A small servo motor turns at 19,000 rpm and stalls at 7 mN m; its 1.5 mm shaft stands 3.6 mm out of the front face and has a flat, 1.3 mm across to the far side, over the last 2.1 mm. The gear on this shaft drives a brass wheel of 52 teeth (module 0.3, 20 degrees, shift -0.66) at 9.1 mm centres, which lies 2.2 to 3.2 mm above the motor's face, at a ratio near 5.8:1. A fixed hood leaves it 4.1 mm of diameter and ends 4.1 mm above that face, the ironless rotor must not be pressed on hard, and 60,000 motors a year are fitted.

A ratio near 5.8:1 against 52 teeth gives nine. At 20 degrees so few teeth would be undercut without a shift of about 0.47, so they have +0.5. The tips are 3.54 mm across and clear the hood.

The root circle is 2.25 mm and the bore 1.52 mm, so only 0.36 mm of metal lies between them. A press fit could split that rim or harm the rotor. The bore is therefore 0.02 mm larger than the shaft and follows its flat. The flat carries the torque, and retaining compound holds the pinion in place.

The length of 2.2 mm fits the flat and covers the 1 mm wheel with room at both sides. A lead-in at each end lets the pinion slip on and seat where the flat ends.

Brass C360 is enough for 7 mN m. It is turned and drilled from bar, broached, and hobbed on that bore, so the teeth run true at 19,000 rpm.

The model, in build123d:

```python
"""Motor pinion. It slips over the flat of the motor's shaft, down to the flat's end, and is held by retaining compound: neither rim nor rotor bears a press.
The pinion's lower end lies on z = 0, which is 1.4 mm above the motor's front face."""

from math import acos, cos, degrees, pi, radians, sin, tan
from typing import NamedTuple
from build123d import *

class Teeth(NamedTuple):
    module: float
    count: int
    shift: float
    backlash: float
    angle: float = 20
    trim: float = 0  # turned off the tips, on the diameter, so that they keep a land

    @property
    def tip_d(self):
        return self.module * (self.count + 2 + 2 * self.shift) - self.trim

    @property
    def root_d(self):
        return self.module * (self.count - 2.5 + 2 * self.shift)

    @property
    def base_d(self):
        return self.module * self.count * cos(radians(self.angle))

    def half_tooth(self, d):
        """Half the angle that a tooth covers at diameter d."""
        pressure = radians(self.angle)
        thickness = self.module * (pi / 2 + 2 * self.shift * tan(pressure)) - self.backlash
        roll = acos(min(self.base_d / d, 1))
        return degrees(thickness / (self.module * self.count) + tan(pressure) - pressure - tan(roll) + roll)


MOTOR_PINION = Teeth(0.3, 9, 0.5, 0, trim=0.06)
MOTOR_PINION_L = 2.2
EDGE = 0.1
BORE_LEAD = 0.15
MOTOR_SHAFT = 1.5
MOTOR_FLAT = 1.3
MOTOR_PINION_PILOT = 1.1
GLUE_PLAY = 0.02


def polar(r, angle):
    return r * cos(radians(angle)), r * sin(radians(angle))


def level(z):
    return Plane.XY.offset(z)


def half_section(*corners):
    """A turned outline from (diameter, z) corners, ready to revolve about z."""
    with BuildSketch(Plane.XZ) as sketch:
        Polygon(*[(d / 2, z) for d, z in corners], align=None)
    return sketch.sketch


def through_bore(d, length, mouth=None):
    """The half section of a small bore with a lead-in at both ends."""
    mouth = mouth or d + 2 * BORE_LEAD
    lead = (mouth - d) / 2
    return half_section((0, 0), (mouth, 0), (d, lead), (d, length - lead), (mouth, length), (0, length))


def toothed(teeth, z, tip_d=None):
    """An involute outline at height z, with a tooth on +x."""
    tip_d = tip_d or teeth.tip_d
    foot_d = max(teeth.base_d, teeth.root_d)
    flank = [foot_d, foot_d + 0.4 * (tip_d - foot_d), tip_d]
    pitch, foot = 360 / teeth.count, teeth.half_tooth(foot_d)
    with BuildSketch(level(z)) as sketch:
        with BuildLine():
            for k in range(teeth.count):
                at = k * pitch
                for side in (-1, 1):
                    ThreePointArc([polar(d / 2, at + side * teeth.half_tooth(d)) for d in flank])
                    if foot_d > teeth.root_d:
                        Line(polar(teeth.root_d / 2, at + side * foot), polar(foot_d / 2, at + side * foot))
                ThreePointArc([polar(tip_d / 2, at + side * teeth.half_tooth(tip_d)) for side in (-1, 0, 1)])
                ThreePointArc([polar(teeth.root_d / 2, at + a) for a in (foot, pitch / 2, pitch - foot)])
        make_face()
    return sketch.sketch


def flatted(play=0.0):
    """The section of the motor's shaft at its flat; with play, the pinion's bore."""
    d = MOTOR_SHAFT + play
    with BuildSketch() as sketch:
        Circle(d / 2)
        with Locations((-d / 2, 0)):
            Rectangle(MOTOR_FLAT + play, 2 * d, align=(Align.MIN, Align.CENTER), mode=Mode.INTERSECT)
    return sketch.sketch


with BuildPart() as part:
    extrude(toothed(MOTOR_PINION, 0), MOTOR_PINION_L)
    extrude(flatted(GLUE_PLAY), MOTOR_PINION_L, mode=Mode.SUBTRACT)
    revolve(through_bore(MOTOR_PINION_PILOT, MOTOR_PINION_L, MOTOR_SHAFT + 2 * EDGE), Axis.Z, mode=Mode.SUBTRACT)

result = part.part
```
